Carrier for all the electrical gear of a wall box, wired on the bench and then put in through the door opening. 4,000 a year.

Positions are across and up from the plate's centre, on its front face.

- Four M8 studs with 14 mm collars, at ±96, ±68.
- A device rail, held by M4 screws at -93.5 and 41.5 across, 12 up. Its left end overhangs to -126.
- A terminal housing, held by M4 screws at 88.5 across, 52 and -36 up.
- The screws are driven from the front; the back is out of reach once the gear is on.
- A bundle of six leads is tied down near 111 across, -40 up.
- The opening is 241 mm wide and 211 mm high, for plate and rail together.
- Wall nuts at ±95, ±100 need spanner room.
- Load: about 1.1 kg of gear. The plate must be earthed through its studs.

The rail's overhang sets the width. From -126 mm, a right edge at 114 mm makes 240 mm in all, which just passes the 241 mm opening. The plate is therefore 228 mm wide and 170 mm high.

Its corners are cut back by 34 x 10 mm. The plate then ends about 23 mm from the axes of the wall nuts instead of 15 mm, which gives a spanner more room.

The screws need threads that stay put behind the plate, so four 5.4 mm holes take self-clinching M4 nuts. Their shanks are 0.9 mm long and must not stand through, which rules out 0.8 mm sheet. The plate is 1.5 mm DC01, laser-cut, with the nut holes drilled.

The stud holes are 9 mm, so the plate seats on the collars, and toothed nuts bite through to earth it. A 5 mm hole near the right edge leaves a 6 mm bridge for a cable tie.

The model, in FreeCAD:

```python
"""Mounting plate."""

import FreeCAD as App
import Part
from FreeCAD import Vector

PLATE, PLATE_T, PLATE_NOTCH, PLATE_CHAMFER = (228, 170), 1.5, (34, 10), 3
STUDS = (192, 136)
STUD_HOLE = 9
SPARE_HOLE, SPARE_AT = 5, (-STUDS[0] / 2, -45)
TIE_BRIDGE = 6  # between the plate's right edge and a hole for a cable tie
TIE_AT = (PLATE[0] / 2 - TIE_BRIDGE - SPARE_HOLE / 2, -40)
CLINCH_HOLE = 5.4
ROW_LEFT = -117.5
END_STOP_WIDTH = 8.5
RAIL_LENGTH = 200
RAIL_SPAN = 135
RAIL_LEFT = ROW_LEFT - END_STOP_WIDTH
RAIL_X = RAIL_LEFT + RAIL_LENGTH / 2
RAIL_UP = 12
RAIL_SCREWS = [(RAIL_X + side * RAIL_SPAN / 2, RAIL_UP) for side in (-1, 1)]
BAR_X = 88.5
BAR_UP = 8
EAR_PITCH = 88
BAR_SCREWS = [(BAR_X, BAR_UP + side * EAR_PITCH / 2) for side in (-1, 1)]


def chamfered_plate(length, width):
    x, y, c = length / 2, width / 2, PLATE_CHAMFER
    corners = [
        (x, y - c), (x - c, y), (c - x, y), (-x, y - c),
        (-x, c - y), (c - x, -y), (x - c, -y), (x, c - y),
    ]
    points = [Vector(px, py, 0) for px, py in corners]
    outline = Part.makePolygon(points + points[:1])
    return Part.Face(outline).extrude(Vector(0, 0, -PLATE_T))


def hole(diameter, at):
    return Part.makeCylinder(diameter / 2, PLATE_T + 2, Vector(at[0], at[1], -PLATE_T - 1))


plate = chamfered_plate(PLATE[0], PLATE[1] - 2 * PLATE_NOTCH[1])
plate = plate.fuse(chamfered_plate(PLATE[0] - 2 * PLATE_NOTCH[0], PLATE[1])).removeSplitter()

stud_places = [(x * STUDS[0] / 2, y * STUDS[1] / 2) for x in (-1, 1) for y in (-1, 1)]
holes = [hole(STUD_HOLE, at) for at in stud_places]
holes += [hole(SPARE_HOLE, at) for at in (SPARE_AT, TIE_AT)]
holes += [hole(CLINCH_HOLE, at) for at in RAIL_SCREWS + BAR_SCREWS]

result = plate.cut(Part.makeCompound(holes))
Part.show(result)
```
